Inside a small round display, something soft must keep the glass panel pressed forward against its housing without rattling. From the panel's back face, a circuit board lies 2.0 mm behind; panel and board are both 35.6 mm across on one axis, and the panel rests in front on a ledge that starts at radius 16.5. The display is opened only for repair, works at room temperature, and 200 a year are built.

A soft ring does this better than a rigid spacer, because it takes up the tolerances of glass, board and housing. Foam 3 mm thick, closed into the 2 mm gap, is squeezed by a third and keeps pushing.

It is 34 mm across, 0.8 mm inside the panel's edge all round, so it cannot catch the housing as it goes in. The 24 mm bore leaves a band 5 mm wide and keeps the pressure off the middle of the glass, toward the ledge that supports it.

The shape is flat and simple, so it is cut from sheet on a laser, with no tool to make. The bore is cut first, while the sheet still holds the ring in place.

CAD program (CadQuery, mm):

```python
"""LCD pad."""

import cadquery as cq

PAD_D = 34
PAD_BORE = 24
PAD_T = 3

result = cq.Workplane("XY").circle(PAD_D / 2).circle(PAD_BORE / 2).extrude(PAD_T)
```
